Two of these wheels are needed a year, one for each hip of a walking robot. The wheel turns freely on a fixed 10 mm pin and passes torque from a motor's rope to a second rope, which pulls on springs.

The datum is the pin's axis and the wheel's middle plane. The ropes are 1.6 mm thick and run 2.25 mm to either side of that plane. The motor's rope comes from a drum of 17.5 mm pitch radius and must gain 2:1 in torque. Each rope is anchored by a swaged ball of 4.8 mm, which must stay in place even when the rope is slack. The spacers beside the wheel stand 12 mm apart and touch only the bearings' inner rings.

Torque reaches 21 N m. The motor's rope pulls on the axis with 800 N and the spring rope with 740 N, at an angle that changes as the leg swings. The right leg mirrors the left, but I want a single part. Keep it light.

A 2:1 gain over the drum puts both ropes at 35 mm radius. Flanges 3 mm higher make the wheel 76 mm across, and it is 12 mm wide to fill the space between the spacers.

A 6800 bearing sits in each face, 3.5 mm off the middle, so each rope loads mainly the bearing beside it. Even if both pulls lined up, the worse one would take 800 × 5.75 / 7 + 740 × 1.25 / 7 = 789 N, against a static rating of 840. A 2 mm shoulder separates the seats.

Each ball drops from the rim into a drilled 5 mm pocket, and a 1 mm spring pin across the pocket keeps it there. The pin's hole runs right through, so a punch can drive it out. There are three pockets, 120° apart: one for the spring rope and two for the motor's rope, of which each leg uses the one that suits its side.

Six 19 mm windows lighten the web. They lie between the pockets and leave 2.2 mm under the grooves. The wheel is turned from 6061, then drilled.

The part in FreeCAD (millimetres):

```python
"""Hip pulley."""

import math
import FreeCAD as App
import Part
from FreeCAD import Vector

LEAD_IN = 0.3
JOINT_BEARING = (10, 19, 5, 12.9, 13.4)  # 6800, static rating 0.84 kN
SEAT_PRESS = 0.01  # M7 in aluminium
JOINT_SHOULDER_D = 16.5
ROPE_D = 1.6
BALL_D = 4.8  # swaged on the rope
BALL_POCKET_D = 5
PULLEY_KEEPER = (1, 6, 57)  # across a pulley's pocket, and over its rope
KEEPER_PLAY = 0.05
CHEEK_RIM = 3  # how far a flange stands above the rope's centre
PULLEY_R = 35
PULLEY_W = 12
PULLEY_GROOVE = 2
PULLEY_GROOVE_AT = 2.25
HIP_WINDOWS = [(19, 22.5, range(0, 360, 60))]
SPRING_BALL_AT = 90  # angles from the front at which the ropes' balls sit in a pulley
DRIVE_BALL_AT = {"hip": -30, "knee": 210}
Z = Vector(0, 0, 1)


def polar(r, angle):
    return r * math.cos(math.radians(angle)), r * math.sin(math.radians(angle))


def hole(shape, mouths, way, d, depth):
    """Plain holes from their mouths along way."""
    return shape.cut([Part.makeCylinder(d / 2, depth, m, way) for m in mouths])


def section(points):
    """Half the section of a turned piece, from (radius, z) corners."""
    corners = [Vector(r, 0, z) for r, z in points]
    return Part.Face(Part.makePolygon(corners + corners[:1]))


def grooves(pitch_r, middles, width):
    """Corners of rope grooves in a rim, going up."""
    rim, floor = pitch_r + CHEEK_RIM, pitch_r - ROPE_D / 2
    return [p for z in middles for p in ((rim, z - width / 2), (floor, z - width / 2), (floor, z + width / 2), (rim, z + width / 2))]


DRILL_POINT = 0.3 * BALL_POCKET_D
BALL_SEAT = 0.59 * BALL_D  # from a ball's centre to the drill's point, in which it lies


def kept_ball(centre, at, reach, keeper, side):
    """A rope's ball, with the pin that stands across its way out, on this side of the pocket."""
    d, _, angle = keeper
    out = Vector(*polar(1, at), 0)  # the way out of its pocket; reach: how far that is
    keeper_at = centre + Vector(*polar((BALL_D + d) / 2 + KEEPER_PLAY, at + side * angle), 0)
    return centre, out, reach, keeper, keeper_at


def pulley_ball(at, z):
    return kept_ball(Vector(*polar(PULLEY_R, at), z), at, CHEEK_RIM, PULLEY_KEEPER, 1)


def ball_pocket(ball):
    """Mouth, way and depth of the hole."""
    centre, out, reach, _, _ = ball
    return centre + out * reach, out * -1, reach + BALL_SEAT - DRILL_POINT


def drill_pocket(shape, ball, low, high):
    """The keeper's hole runs through the wheel, from low to high, so that a punch drives the pin out again."""
    mouth, way, depth = ball_pocket(ball)
    _, _, _, keeper, keeper_at = ball
    shape = hole(shape, [Vector(keeper_at.x, keeper_at.y, low)], Z, keeper[0], high - low)
    shape = hole(shape, [mouth], way, BALL_POCKET_D, depth)
    return shape.cut(Part.makeCone(BALL_POCKET_D / 2, 0, DRILL_POINT, mouth + way * depth, way))


def wheel_profile(pitch_r, width, groove_at, groove, bearing, shoulder):
    """A wheel with two grooves, a bearing seat in each face, and a shoulder between the seats."""
    a, b, rim, w, e = JOINT_SHOULDER_D / 2, (bearing[1] - SEAT_PRESS) / 2, pitch_r + CHEEK_RIM, width / 2, LEAD_IN
    bore = [(b + e, w), (b, w - e), (b, shoulder / 2), (a, shoulder / 2)]
    return [(rim - e, -w), (rim, e - w), *grooves(pitch_r, (-groove_at, groove_at), groove), (rim, w - e), (rim - e, w), *bore, *((r, -z) for r, z in reversed(bore))]


PULLEY_SHOULDER = PULLEY_W - 2 * JOINT_BEARING[2]  # the knee pulley's wider bearings stand proud of its faces
HIP_PULLEY = (PULLEY_R, PULLEY_W, PULLEY_GROOVE_AT, PULLEY_GROOVE, JOINT_BEARING, PULLEY_SHOULDER)
SPRING_BALL = pulley_ball(SPRING_BALL_AT, -PULLEY_GROOVE_AT)
PULLEY_BALLS = [SPRING_BALL, *(pulley_ball(at, PULLEY_GROOVE_AT) for at in DRIVE_BALL_AT.values())]  # left and right legs share a pulley, so the drive rope has two pockets

part = section(wheel_profile(*HIP_PULLEY)).revolve(Vector(0, 0, 0), Z, 360)
for d, r, angles in HIP_WINDOWS:
    part = hole(part, [Vector(*polar(r, a), -PULLEY_W / 2) for a in angles], Z, d, PULLEY_W)
for ball in PULLEY_BALLS:
    part = drill_pocket(part, ball, -PULLEY_W / 2, PULLEY_W / 2)

result = part
Part.show(result)
```
